The skids of an aircraft's landing gear are made in lengths, so that a bent one can be changed. At each joint two tubes meet end to end and must be held together from outside.

- Both tubes: 20 mm outside, 1 mm wall, in one line. A loose plug inside them carries the bending; its 2 mm collar, 19.8 mm across, lies between their ends.
- The outside part stops the tubes pulling apart or turning.
- Pull: about 95 N along the skid, from dragging a foot in a hard landing.
- The floor is 17 mm below the tubes' axis.
- The tubes may not be drilled. Only a hexagon key is at hand.
- Mud, stones, crop chemicals.
- Needed: 1,600 a year, four on each aircraft.

With no drilling allowed, I clamp by friction. The coupler is a 24 mm long sleeve with a 20 mm bore and a 2 mm wall, slit by 1.5 mm along its underside. It grips each tube over 11 mm.

Two M3 screws, one over each tube, draw the slit together. At 0.8 N m a screw pulls about 1,300 N. With a friction of 0.2 that holds some 500 N along the tube, against 95. The far half of the lug is tapped, so a hexagon key is enough and no nut gets lost in the mud.

The lug points down and must stay off the floor, so it ends 15 mm below the axis, 2 mm clear. That brings the screws to 12.2 mm, and beside the slit only about 0.5 mm of metal is left between screw hole and bore. I accept this, because the head bears on the lug's outer face, and the tapped half has 7 mm of thread, most of it in thicker metal.

On the lug's plain side the heads wouldn't sit flat. A 5.5 mm head reaches up to 9.45 mm below the axis, but the 4.5 mm fillet between lug and sleeve begins at 10.8 mm and stands 0.2 mm proud under the head's edge. So each head has a spot face 6 mm across, sunk 0.1 mm below the lug's side so that the cutter leaves no step under the head.

It is milled from 6061-T6: outline and bore on end, then spot faces, holes and slit.

The model, in build123d:

```python
"""Skid coupler."""

from build123d import *

M3 = 3
M3_CLEAR = 3.4
LEG_D = 20
COUPLER_D, COUPLER_L, COUPLER_LUG, COUPLER_SCREW, COUPLER_SLIT = 24, 24, (16, 15), 12.2, 1.5
COUPLER_SEAT = (6, 0.1)  # the heads' spot faces: diameter, and depth below the lug's side
HIGH = (Align.CENTER, Align.CENTER, Align.MAX)


def facing(point, way):
    """A place whose z points along way."""
    return Location(Plane(origin=point, z_dir=way))


def bores(places, d, depth):
    """Cylinders that start at each place and go in against its z."""
    return [place * Solid.make_cylinder(d / 2, depth, Plane.XY.offset(-depth)) for place in places]


COUPLER_SCREWS = [facing((s * COUPLER_L / 4, COUPLER_LUG[0] / 2 - COUPLER_SEAT[1], -COUPLER_SCREW), (0, 1, 0)) for s in (1, -1)]


def coupler_section():
    with BuildSketch() as section:
        Circle(COUPLER_D / 2)
        Rectangle(*COUPLER_LUG, align=(Align.CENTER, Align.MAX))
        fillet(section.vertices().group_by(Axis.Y)[1], 4.5)
        fillet(section.vertices().group_by(Axis.Y)[0], 1)
        Circle(LEG_D / 2, mode=Mode.SUBTRACT)
    return section.sketch


with BuildPart() as coupler:
    extrude(Plane.YZ * coupler_section(), amount=COUPLER_L / 2, both=True)
    Box(2 * COUPLER_L, COUPLER_SLIT, COUPLER_D, align=HIGH, mode=Mode.SUBTRACT)
    add(bores([screw * Pos(0, 0, 1) for screw in COUPLER_SCREWS], COUPLER_SEAT[0], 1), mode=Mode.SUBTRACT)  # clears the fillet from under the heads
    add(bores(COUPLER_SCREWS, M3_CLEAR, COUPLER_LUG[0] / 2) + bores(COUPLER_SCREWS, M3, COUPLER_LUG[0]), mode=Mode.SUBTRACT)

result = coupler.part
```
